The top rail of a netted cabinet door closes its tall upper opening with a shaped head in French provincial style. Heights are measured down from the door's top edge, depths back from its face (mm).

- Stiles: shoulders 202 apart, 22 thick, 36 wide. Their inner mouldings, a 10 bead and 4 quirk, end at 88 down and leave 174 clear.
- Case: its face is at depth 11. The lintel's edge is 5 down, and the door needs a 2.5 running gap below it. The door must stop on its lock side, not here.
- Netting behind ends 46.5 down and must lap the opening by at least 13.
- Load: 60 N across the door at its lock edge, 238 from the hinge-side shoulder; this rail may take it all.
- Indoors, 35 to 75% humidity.
- Quantity: 60 a year.

The head is a shouldered arch: a crown of 62 mm radius between two reverse arcs, rising 39 mm. Its top lies 63 down, so the netting laps it by 16.5. All the curves are wide enough for the stock quirk and bead cutters to follow, and the moulding runs on level to mitre with the stiles.

I rout the rail from cherry, 88 high at the shoulders. A round-edged tenon, 62 high, 7.8 thick and 20 long, enters each stile and is glued and held by two 6 mm pegs. If this rail alone takes the push, the tenon's root sees 60 × 238 / 596 = 24 MPa, which cherry bears, as it breaks at about 85.

Along the top, a stepped and rounded lip covers the gap to the lintel. Its back is cut 0.3 mm clear of the case, so the door can't stop here before it meets the lock side.

The part in CadQuery (millimetres):

```python
"""Arch rail."""

import math
import cadquery as cq

WIDTH = 340
POST_W = 38
FRAME_T = 22  # rails and door
OPENING = WIDTH - 2 * POST_W
QUIRK = 4
DOOR_BEAD = 10
DOOR_MOULD = QUIRK + DOOR_BEAD
TENON_T = 8
TENON_L = 20
TENON_EDGE = 12
FIT = 0.1
PEG_D = 6
PEG_IN = 11
PROUD, GAP, LIP = 11, 2.5, 7.5  # the lip covers the running gap on three sides
EASE = 0.3  # behind the lip at the hinges and the top, so that the door shuts on its lock side
DOOR_W, DOOR_HIGH, STILE_W = OPENING - 2 * GAP + 2 * LIP, 1745, 36
DOOR_SPAN = DOOR_W - 2 * STILE_W
SIGHT = DOOR_SPAN / 2 - DOOR_MOULD  # half the clear width of the openings
EDGE_STEP, EDGE_SUNK, EDGE_R = 7, 2, 4
ARCH_RISE, ARCH_R = 39, 62
ARCH_LOW, ARCH_PEGS = 1657, (1677, 1715)


def tenons(span, height, width, length):
    """A round-edged tenon at each end of a rail."""
    return (
        cq.Workplane("YZ")
        .center(height, -FRAME_T / 2)
        .slot2D(width, TENON_T - 2 * FIT)
        .extrude(span / 2 + length, both=True)
    )


def bead(path, radius):
    """What the quirk and bead cutter takes from the edge of the arch; the wood lies left of the path."""
    middle = radius * (1 - math.sqrt(0.5))
    return (
        cq.Workplane("YZ", origin=(-DOOR_SPAN / 2, -DOOR_MOULD, 0))
        .moveTo(radius, 0)
        .lineTo(radius + QUIRK / 2, -QUIRK / 2)
        .lineTo(radius + QUIRK + 0.5, 0.5)
        .lineTo(-1, 0.5)
        .lineTo(-1, -radius)
        .lineTo(0, -radius)
        .threePointArc((middle, -middle), (radius, 0))
        .close()
        .sweep(path)
    )


def board():
    """The rail between its shoulders, from y = 0 at their foot, with the door's stepped, rounded lip along its top."""
    top = DOOR_HIGH - ARCH_LOW
    return (
        cq.Workplane("YZ")
        .moveTo(0, -FRAME_T)
        .lineTo(top - LIP, -FRAME_T)
        .lineTo(top - LIP, EASE - PROUD)
        .lineTo(top, EASE - PROUD)
        .lineTo(top, -EDGE_SUNK - EDGE_R)
        .tangentArcPoint((top - EDGE_R, -EDGE_SUNK), relative=False)
        .lineTo(top - EDGE_STEP, -EDGE_SUNK)
        .lineTo(top - EDGE_STEP, 0)
        .lineTo(0, 0)
        .close()
        .extrude(DOOR_SPAN / 2, both=True)
    )


def arch():
    """The shouldered arch: a crown between two reverse arcs."""
    both = (SIGHT**2 + ARCH_RISE**2) / (2 * ARCH_RISE)  # the two radii together
    turn_x = SIGHT * ARCH_R / both
    turn_y = ARCH_RISE * (1 - ARCH_R / both) - DOOR_MOULD
    return (
        cq.Workplane("XY")
        .moveTo(-DOOR_SPAN / 2, -DOOR_MOULD)
        .lineTo(-SIGHT, -DOOR_MOULD)
        .tangentArcPoint((-turn_x, turn_y), relative=False)
        .tangentArcPoint((turn_x, turn_y), relative=False)
        .tangentArcPoint((SIGHT, -DOOR_MOULD), relative=False)
        .lineTo(DOOR_SPAN / 2, -DOOR_MOULD)
    )


mitred = (
    cq.Workplane("XY")
    .polyline([(-DOOR_SPAN / 2, 0), (-SIGHT, -DOOR_MOULD), (SIGHT, -DOOR_MOULD), (DOOR_SPAN / 2, 0)])
    .close()
    .extrude(-FRAME_T)
)
pegs = (
    cq.Workplane("XY")
    .pushPoints([(s * (DOOR_SPAN / 2 + PEG_IN), z - ARCH_LOW) for z in ARCH_PEGS for s in (-1, 1)])
    .circle(PEG_D / 2)
    .extrude(-FRAME_T)
)
opening = (
    arch()
    .lineTo(DOOR_SPAN / 2, -2 * DOOR_MOULD)
    .lineTo(-DOOR_SPAN / 2, -2 * DOOR_MOULD)
    .close()
    .extrude(FRAME_T, both=True)
)

rail = (
    board()
    .union(mitred)
    .union(
        tenons(
            DOOR_SPAN,
            (ARCH_PEGS[0] + ARCH_PEGS[1]) / 2 - ARCH_LOW,
            ARCH_PEGS[1] - ARCH_PEGS[0] + 2 * TENON_EDGE,
            TENON_L,
        )
    )
    .cut(pegs)
    .cut(opening)
    .cut(bead(arch().wire(), DOOR_BEAD))
)

result = rail
```
